A small hydraulic damper slows our wrapper's steering handle as it springs upright. We need the piece that joins the damper to the handle's steel tube, on the tube's flat rear face, which is 50 mm wide.

The damper ends in a clevis with a 5 mm slot and a 5 mm pin. The slot is 10 mm deep from the pin's centre, and the clevis, which is 10 mm square, reaches 6 mm past the pin. The pin's centre must lie 10 mm off the tube's face, midway across it and 33 mm above the handle's pivot. Seen from the tube, the damper swings from square to the face to 63 degrees downward, and it pushes with up to 800 N anywhere in between. Indoors, 150 a year.

It is a flat lug of 4 mm S235, laser cut, welded to the tube and coated with it. In the 5 mm slot it has 0.5 mm on each side, which takes up weld distortion. The hole is drilled to 5.1 mm for a close fit on the pin. It must be plugged for the coating: 0.06 to 0.1 mm of powder on its wall would leave 4.9 to 4.98 mm, too tight for the pin.

The free end has to stay inside the clevis through the whole swing. It reaches 6.5 mm past the pin's centre, and its corners, rounded to 5 mm, stay within 8 mm, so they never touch the slot's 10 mm bottom. The clevis's own corners, 5 mm to the side and 6 mm past the pin, swing 7.8 mm from its centre. They pass 2.2 mm off the tube, right over the welds along both sides of the lug, so these must be fillets of 2 mm leg; 3 mm would jam the clevis.

Toward the tube it widens to a 24 mm foot. With the damper at 63 degrees, 713 N runs along the face, 10 mm out. That bends the foot with 7.1 N·m, or 19 MPa, and puts 29 MPa on its two welds, which are 1.4 mm thick in the throat: 27 MPa from bending and, at right angles to it, 11 MPa from shear. Bearing under the pin is 800/(5 x 4) = 40 MPa.

CAD program (FreeCAD, mm):

```python
"""Damper lug, drawn from the handle's pivot: x runs off the tube, whose rear face is at x = 15, y runs up the tube, and z is the lug's thickness."""

import FreeCAD as App
import Part
from FreeCAD import Vector

TILLER_H = 30
DAMPER_EYE = (25, 33)
CLEVIS_PIN = 5
DAMPER_LUG_T = 4

(y, z), face = DAMPER_EYE, TILLER_H / 2
corners = [(face, z - 10), (y + 6.5, z - 5.5), (y + 6.5, z + 5.5), (face, z + 14)]
outline = Part.makePolygon([Vector(u, v, 0) for u, v in corners + corners[:1]])
lug = Part.Face(outline).extrude(Vector(0, 0, DAMPER_LUG_T))

# round the two upright edges at the free end
ends = [
    e for e in lug.Edges
    if abs(e.CenterOfMass.x - (y + 6.5)) < 0.01 and abs(e.CenterOfMass.z - DAMPER_LUG_T / 2) < 0.01
]
lug = lug.makeFillet(5, ends)

hole = Part.makeCylinder((CLEVIS_PIN + 0.1) / 2, DAMPER_LUG_T + 2, Vector(y, z, -1))

result = lug.cut(hole)
Part.show(result)
```
